Each large coupling on our robot arm is held by a split clamp, 113.4 mm in diameter and 12 mm wide. Both its outer edges are bevelled, 1.4 mm along the axis and 3 mm inward, so the full diameter is 9.2 mm wide. Cover it, and keep splashes and dust out of the gap beside it.

Measure from the coupling's middle plane. A fixed shoulder of 115 to 116 mm diameter stands at +6.3 mm. At −6.3 mm is a flat plastic face between 108 and 113 mm in diameter. In three of the five couplings that face turns, at up to 180°/s; in the other two a fixed aluminium face stands there. Once fitted, the cover may be up to 117 mm across. It must come off for service without undoing the joint. Expect kitchen grease, IP54 and 30,000 pieces a year.

An endless rubber band does both jobs and needs no fastener. NBR stands grease, and compression moulding forms the band and its sealing lip together.

The free bore is 112.6 mm, 0.8 mm under the clamp, so the ring grips by its own stretch. Its outside is 116 mm free and about 116.8 mm when stretched on, within the 117 mm allowed. One plain edge butts on the fixed shoulder at +6.3 mm.

At the other edge the section thins to 0.9 mm and turns inward as a lip. Its tip has a diameter of 111.2 mm, which lies on the flat face. Unbent, it reaches −6.7 mm, so the face at −6.3 mm bends it by 0.4 mm. The thin root keeps that pressure and its drag low. The lip rubs at 55.6 mm x 3.14 rad/s = 175 mm/s. For service the ring is stretched and rolled aside.

CAD program (CadQuery, mm):

```python
"""Large flat ring."""

import cadquery as cq

CLAMP_ROOM = 6.3
BAND, BAND_STRETCH, LIP_BEND = 1.3, 0.8, 0.4  # a flat ring is drawn with its free bore and its lip unbent

ARM_BAND = 58  # radius over the flat ring


def flat_ring_profile(band):
    """Stretched over a clamp. One edge butts on the fixed shoulder; the other is a lip, which in a joint runs on the turning plastic face."""
    seat, face, reach = band - BAND, CLAMP_ROOM, 2.4
    root, tip = 1.7 - face, -face - LIP_BEND
    bore = seat - BAND_STRETCH / 2
    return [
        (band - reach, tip),
        (band, root - 0.6),
        (band, face),
        (bore, face),
        (bore, root),
        (band - 0.9, root),
        (band - 0.9, root - 0.1),
        (band - reach - 0.5, tip + 0.7),
    ]


result = (
    cq.Workplane("XZ")
    .polyline(flat_ring_profile(ARM_BAND))
    .close()
    .revolve(360, (0, 0), (0, 1))
)
```
